Joins the ends of two neighbouring heating coils in series, through an insulating plate. Three go into each heater, 12,000 a year.

Datum: the plate's outer face, midway between the coils.

1. The plate is 1.5 mm thick. It has a 3.2 mm hole at the datum for a 3 mm rivet and 3.8 mm holes at 8 mm to each side, on the coils' axes.
2. The coils lie on the plate's inner side. Their end loops, of 0.2 mm wire, must be caught 4.6 mm in from the datum face and then welded. Pull: about 0.1 N each.
3. Current 0.87 A at 115 V; the wire runs at 350 °C.
4. Earthed metal lies 7.5 mm above and below the coils' axes, and 4.9 mm outside the plate. Keep 3.5 mm from it.

At 12,000 a year a progressive die pays, and a single strip can be conductor, hook and fixing at once. Stainless steel 304, 0.5 mm thick, stays sound near hot wire and welds well to it. Its higher resistance hardly matters: the narrowest section is 3.2 × 0.5 = 1.6 mm², so 0.87 A is 0.54 A/mm².

The middle is a pad 6.4 mm square with the rivet hole. It leaves 7.5 - 3.2 = 4.3 mm to the earthed metal above and below. From each side a prong turns inwards through the plate and stands 6.3 mm from its outer face.

The prong's inner face lies 8.1 mm from the middle, so a 0.2 mm wire resting on it is centred on the coil's axis at 8 mm. A pressed pip, 1.2 mm across and 0.3 high, catches the loop at 4.6 mm and holds it while it is welded flat. The prong goes on for 1.7 mm past the pip's centre.

The part in CadQuery (millimetres):

```python
"""Link. Origin: the middle of the strip's outer face, 0.5 mm outside the brief's datum; +Z points inwards through the plate."""

import math

import cadquery as cq

T, BEND_R = 1.5, 1.5  # only flange()'s defaults; the link passes its own thickness and radius
COIL_PITCH = 16
COIL_WIRE = 0.2
RIVET_HOLE = 3.2
STRIP_T, STRIP_W, STRIP_R, PAD_R = 0.5, 6.4, 0.5, 0.5  # thickness, pad's width, inside bend radius, pad's corners
PRONG_W = 3.2
PRONG_L = 6.3
PIP_D, PIP_H, PIP_AT = 1.2, 0.3, 4.6  # the coil's loop hooks over the pip and is spot-welded flat to the prong
PRONG_ROOT = (COIL_PITCH + COIL_WIRE) / 2 - STRIP_R


def flange(root, toward, up, length, height, t=T, r=BEND_R):
    """A square bend with its leg. It starts at root, on the sheet's outer face."""
    plane = cq.Plane(origin=root, xDir=toward, normal=cq.Vector(toward).cross(cq.Vector(up)))
    outer = r + t
    s = math.sqrt(0.5)
    return (
        cq.Workplane(plane)
        .moveTo(0, 0)
        .threePointArc((outer * s, outer - outer * s), (outer, outer))
        .lineTo(outer, height)
        .lineTo(r, height)
        .lineTo(r, outer)
        .threePointArc((r * s, outer - r * s), (0, t))
        .close()
        .extrude(length / 2, both=True)
    )


def prong():
    leg = flange((PRONG_ROOT, 0, 0), (1, 0, 0), (0, 0, 1), PRONG_W, STRIP_T + PRONG_L, STRIP_T, STRIP_R)
    inner = PRONG_ROOT + STRIP_R
    pip = cq.Workplane("YZ", origin=(inner, 0, STRIP_T + PIP_AT)).circle(PIP_D / 2).extrude(-PIP_H)
    return leg.union(pip).cut(pip.translate((STRIP_T, 0, 0)))


# Joins two coils in series; its prongs pass through the insulating plate
link = (
    cq.Workplane("XY")
    .rect(STRIP_W, STRIP_W)
    .extrude(STRIP_T)
    .edges("|Z")
    .fillet(PAD_R)
    .union(cq.Workplane("XY").rect(2 * PRONG_ROOT, PRONG_W).extrude(STRIP_T))
    .cut(cq.Workplane("XY").circle(RIVET_HOLE / 2).extrude(STRIP_T))
    .union(prong())
    .union(prong().rotate((0, 0, 0), (0, 0, 1), 180))
)

result = link
```
